Four 25 kg battery cartridges stand side by side on this shelf and slide out forwards. Datum: top surface, front edge, centreline.

- Side walls at ±221, with 5.1 mm rivet holes 64, 304 and 544 back, 14 down.
- Rear wall at 589, with M5 clearance holes at ±166, 14 down; this joint also earths the shelf.
- Three guide strips at 0 and ±111 have tabs 24 × 2 mm, centred 44, 274 and 534 back.
- Two stiffening ribs, 420 long and 16 high, are spot-welded across the underside, centred 194 and 394 back.
- A retaining bar takes M5 screws at 0, ±111 and ±204, 13 down, from the front only.
- Cartridges on the level below, centred at ±55.5 and ±166.5, have catches that must strike this shelf's front. Their shoulders reach up to 21.4 below the datum, and drop to 24.7 when pressed. An 8 mm wide tail at each centre reaches up to 20 and must always pass. So must an 8 mm wide key at each centre, at the rear end of the cartridge's top, which reaches up to 21.

Dry indoor air. We need 3,200 a year.

The load is 1000 N, and the front edge doubles as the stop for the cartridges below. I use a folded tray of 2 mm galvanised DX51D, punched and tapped flat. The zinc is left unpainted, so the rear screws make an earth contact.

The catches set the lip depth. It must reach below 21.4 mm to stop a shoulder, but not to 24.7 mm, or a pressed catch would stick. A lip of 24 mm gives 2.6 mm of hold and 0.7 mm of release. Four notches, 12 wide and 5 high, let the tails and keys through.

The shelf is 441 mm wide, which leaves 0.5 mm a side for fitting between the walls. Six rivets share the load, 1000 / 6 = 167 N each. Slots of 2.2 × 24.5 mm locate the guide strips. The holes for the retaining bar and the earthing screws are tapped M5, since no one can hold a nut behind the lips.

The part in build123d (millimetres):

```python
"""Shelf. Origin: on the top surface and the centreline, 26 in front of the front edge; y runs to the rear."""

from build123d import *

SHEET_T = 2
LIP, LIP_HOLE = 24, 14  # usual flange, and its holes from the outer face
CORNER_GAP = 0.5  # between the flanges of a folded corner
RIVET_HOLE = 4.9
BAY = 221  # half the clear width between the inner walls
BAY_PLAY = 0.5
SPAN = BAY - BAY_PLAY
BAY_Y = 26
BATTERY_WALL_Y = 615
RIVET_Y = (90, 330, 570)
GUIDE_Y, GUIDE_TAB = (70, 300, 560), 24  # their tabs in the shelf
RETAINER_X = 204
RETAINER_SCREW = 13  # below the shelf
BOND_X = 166  # earthing screws in the rear lip
CART_PITCH = 111
CART_X = [(k - 1.5) * CART_PITCH for k in range(4)]
CATCH_NOTCH = (12, 5)
UP = (Align.CENTER, Align.CENTER, Align.MIN)
CUT = Mode.SUBTRACT
RIGHT = (1, 0, 0)
REAR = (0, 1, 0)
FRONT = (0, -1, 0)


def both(size):
    return (-size, size)


def around(middle, length):
    return (middle - length / 2, middle + length / 2)


def slab(xs, ys, zs, mode=Mode.ADD):
    with Locations((min(xs), min(ys), min(zs))):
        Box(*(abs(b - a) for a, b in (xs, ys, zs)), align=Align.MIN, mode=mode)


def drill(spots, way, d, deep):
    with Locations(*[Plane(spot, z_dir=way) for spot in spots]):
        Cylinder(d / 2, deep, align=UP, mode=CUT)


def perforate(plane, size, spots, deep):
    """A field of rectangular holes, through all that lies within deep of the plane."""
    hole = Solid.make_box(*size, 2 * deep, Plane((-size[0] / 2, -size[1] / 2, -deep)))
    add(Compound([hole.moved(plane.location * Location(spot)) for spot in spots]), mode=CUT, clean=False)


def flange(edge, out, up, t, high, length, wings=0, inner=1):
    """A square flange. edge: the middle of its outer corner; wings: how far its straight part outruns the bend at each end."""
    plane, outer = Plane(edge, x_dir=out, z_dir=Vector(out).cross(Vector(up))), (inner + 1) * t
    with BuildSketch(plane) as bend:
        with Locations((-outer, outer)):
            Circle(outer)
            Circle(inner * t, mode=CUT)
            Rectangle(outer, outer, align=(Align.MIN, Align.MAX), mode=Mode.INTERSECT)
    with BuildSketch(plane) as leg:
        with Locations((0, outer)):
            Rectangle(t, high - outer, align=(Align.MAX, Align.MIN))
    for outline, long in ((bend.sketch, length), (leg.sketch, length + 2 * wings)):
        extrude(outline.moved(Location(plane.z_dir * -long / 2)), long, dir=plane.z_dir)


def pan(plane, us, vs, t, lips, way=1, inset=0):
    """A sheet with its outer face on the plane, and flanges of the heights lips at us[0], us[1], vs[0], vs[1] (0: none).
    way: the side of the plane that it lies on; inset: how far the last two flanges end short of the corners."""
    up = plane.z_dir * way
    u0, u1, v0, v1 = (end + side * 2 * t * bool(lip) for end, side, lip in zip((*us, *vs), (1, -1, 1, -1), lips))
    u, v = (u0 + u1) / 2, (v0 + v1) / 2
    with BuildSketch(plane) as web:
        with Locations((u, v)):
            Rectangle(u1 - u0, v1 - v0)
    extrude(web.sketch, t, dir=up)
    shut = all(lips) and not inset
    for end, side, lip in zip(us, (-1, 1), lips[:2]):
        if lip:
            flange(plane.from_local_coords((end, v)), plane.x_dir * side, up, t, lip, v1 - v0, 2 * t * shut)
    for end, side, lip in zip(vs, (-1, 1), lips[2:]):
        if lip:
            length = us[1] - us[0] - 2 * inset if inset else u1 - u0
            flange(plane.from_local_coords((u, end)), plane.y_dir * side, up, t, lip, length, (t - CORNER_GAP) * shut)


def deck_sheet(end, bonds):
    pan(Plane.XY, both(SPAN), (BAY_Y, end), SHEET_T, [LIP] * 4, way=-1)
    drill([(-BAY, y, -LIP_HOLE) for y in RIVET_Y], RIGHT, RIVET_HOLE, 2 * BAY)
    drill([(x, end, -LIP_HOLE) for x in bonds], FRONT, 5, SHEET_T)  # tapped M5
    for x in CART_X:  # pass the catches' tails and the keys of the cartridges below
        slab(around(x, CATCH_NOTCH[0]), (BAY_Y, BAY_Y + SHEET_T), (-LIP, CATCH_NOTCH[1] - LIP), CUT)


GUIDE_X = (-CART_PITCH, 0, CART_PITCH)
RETAINER_SCREW_X = (-RETAINER_X, *GUIDE_X, RETAINER_X)

with BuildPart() as shelf:
    deck_sheet(BATTERY_WALL_Y, both(BOND_X))
    drill([(x, BAY_Y, -RETAINER_SCREW) for x in RETAINER_SCREW_X], REAR, 5, SHEET_T)  # tapped M5
    perforate(Plane.XY, (SHEET_T + 0.2, GUIDE_TAB + 0.5), [(x, y) for x in GUIDE_X for y in GUIDE_Y], 2 * SHEET_T)

result = shelf.part
```
